This nut joins a press's hollow ram to the adjusting spindle in its nose. It passes the whole pressing force.

- Datum: the ram's lower end face, z up, mm.
- Ram: 48 outside; internal thread M44 x 1.5 up to a shoulder at z = 33, whose bore is 33.
- An M4 set screw comes in through the ram's wall at z = 5.
- Spindle: ISO 2904 Tr32 x 3, 75 of travel. Its nose, with a 47 face, comes up against the nut when home. The first 11 above that face carry no full thread.
- A stop washer, 31.75 in diameter, sits 110.4 above the nose's face and must land on the nut at full travel.
- Force: 196 kN upward from the spindle.
- Turned by hand, greased monthly, damp rooms.
- 1,500 a year.

The force should not hang on the fine outer thread, so the nut bottoms on the ram's shoulder. The ring between 33 and 42 mm carries 370 MPa, which needs quenched and tempered 42CrMo4.

The nut is 36 mm long. With the spindle nearly home only about 23 mm of thread engages, 7.7 turns, and the flanks see 178 MPa. Both ends are countersunk to 33 mm. The stop washer lands in the upper one, 35.4 mm above the nose's side, which gives the 75 mm of travel.

A 46 mm flange, 2.5 mm thick, has two notches for a spanner. It stands 0.5 mm clear of the ram, so the shoulder is sure to seat first. Above it an 8 mm wide relief gives the set screw a place to press without bruising the thread. Both threads are cut in one chucking to run true with each other. Zinc plating keeps off rust.

CAD program (build123d, mm):

```python
"""Spindle nut, measured from its lower face, which lies 3 below the ram's lower end face; z up."""

import math
from collections import namedtuple
from build123d import *

Gap = namedtuple("Gap", "crest pitch_d root lead width flank z start")
Groove = namedtuple("Groove", "root width corner", defaults=[0])
RAM_D = 48
SPINDLE_D = 32
SPINDLE_PITCH = 3
ROOT_PLAY = 0.5
SPINDLE_GAP = Gap(SPINDLE_D, SPINDLE_D - SPINDLE_PITCH / 2, SPINDLE_D - SPINDLE_PITCH - ROOT_PLAY, SPINDLE_PITCH, SPINDLE_PITCH / 2 + 0.15, 15, 2 * SPINDLE_PITCH, 0)
NUT_GAP = Gap(SPINDLE_D - SPINDLE_PITCH, SPINDLE_GAP.pitch_d, SPINDLE_D + ROOT_PLAY, SPINDLE_PITCH, SPINDLE_PITCH / 2, 15, -SPINDLE_PITCH / 2, 0)
NUT_L, NUT_THREAD, NUT_RELIEF = 36, 44, Groove(41.7, 8, 0.5)
NUT_FLANGE_D, NUT_FLANGE, NUT_NOTCH_W, NUT_NOTCH = RAM_D - 2, 2.5, 6, 2  # the flange only takes the spanner, and stands clear of the ram
THREAD_CHAMFER = 2
NUT_MOUTH = NUT_GAP.crest + 2 * THREAD_CHAMFER  # both ends are countersunk past the thread's root


def outline(corners, mode=Mode.ADD):
    """A polygon in the open sketch, whichever way round its corners are listed."""
    area = sum(a[0] * b[1] - b[0] * a[1] for a, b in zip(corners, [*corners[1:], corners[0]]))
    Polygon(*(corners if area > 0 else corners[::-1]), align=None, mode=mode)


def corners_at(sketch, places):
    return [v for v in sketch.vertices() if any(math.dist((v.X, v.Y), p) < 0.01 for p in places)]


def turned(steps):
    """The half section of a piece turned about z, from (diameter, z) corners; a third number is that corner's radius."""
    with BuildSketch(Plane.XZ, mode=Mode.PRIVATE) as section:
        outline([(d / 2, z) for d, z, *r in steps])
        for d, z, r in (corner for corner in steps if len(corner) == 3):
            fillet(corners_at(section, [(d / 2, z)]), r)
    return section.sketch


def cut_groove(groove, d, z, align=Align.MIN):
    """A square groove in that diameter of the open part; z is its lower flank, or what align says."""
    with BuildSketch(Plane.XZ, mode=Mode.PRIVATE) as section:
        with Locations((groove.root / 2, z)):
            Rectangle(abs(d - groove.root) / 2, groove.width, align=(Align.MIN if d > groove.root else Align.MAX, align))
        if groove.corner:
            fillet(section.vertices().group_by(Axis.X)[0 if d > groove.root else -1], groove.corner)
    revolve(section.sketch, Axis.Z, mode=Mode.SUBTRACT)


def cut_helix(gap, turns):
    """Takes so many turns of a right-hand thread's gap about z out of the open part."""
    clear = gap.crest + math.copysign(0.6, gap.crest - gap.root)
    section = turned([(d, s * gap_width(gap, d) / 2) for d, s in ((gap.root, -1), (clear, -1), (clear, 1), (gap.root, 1))])
    turn = sweep(section, Edge.make_helix(gap.lead, gap.lead, gap.pitch_d / 2), is_frenet=True, mode=Mode.PRIVATE)
    for i in range(turns):
        with Locations(Location((0, 0, gap.z + (i + gap.start / 360) * gap.lead), (0, 0, gap.start))):
            add(turn, mode=Mode.SUBTRACT)


def gap_width(gap, d):
    """Width of a thread's gap at a diameter."""
    return gap.width + (abs(d - gap.root) - abs(gap.pitch_d - gap.root)) * math.tan(math.radians(gap.flank))


def nut_blank():
    with BuildPart(mode=Mode.PRIVATE) as blank:
        revolve(turned([(NUT_GAP.crest, THREAD_CHAMFER), (NUT_MOUTH, 0), (NUT_FLANGE_D, 0), (NUT_FLANGE_D, NUT_FLANGE), (NUT_THREAD, NUT_FLANGE),
                        (NUT_THREAD, NUT_L - 1), (NUT_THREAD - 2, NUT_L), (NUT_MOUTH, NUT_L), (NUT_GAP.crest, NUT_L - THREAD_CHAMFER)]), Axis.Z)
        cut_groove(NUT_RELIEF, NUT_THREAD, NUT_FLANGE)
    return blank.part


with BuildPart() as nut:
    add(nut_blank())
    cut_helix(NUT_GAP, NUT_L // SPINDLE_PITCH + 1)
    with BuildSketch():  # for a hook spanner
        with PolarLocations(NUT_FLANGE_D / 2, 2):
            Rectangle(2 * NUT_NOTCH, NUT_NOTCH_W)
    extrude(amount=NUT_FLANGE, mode=Mode.SUBTRACT)

result = nut.part
```
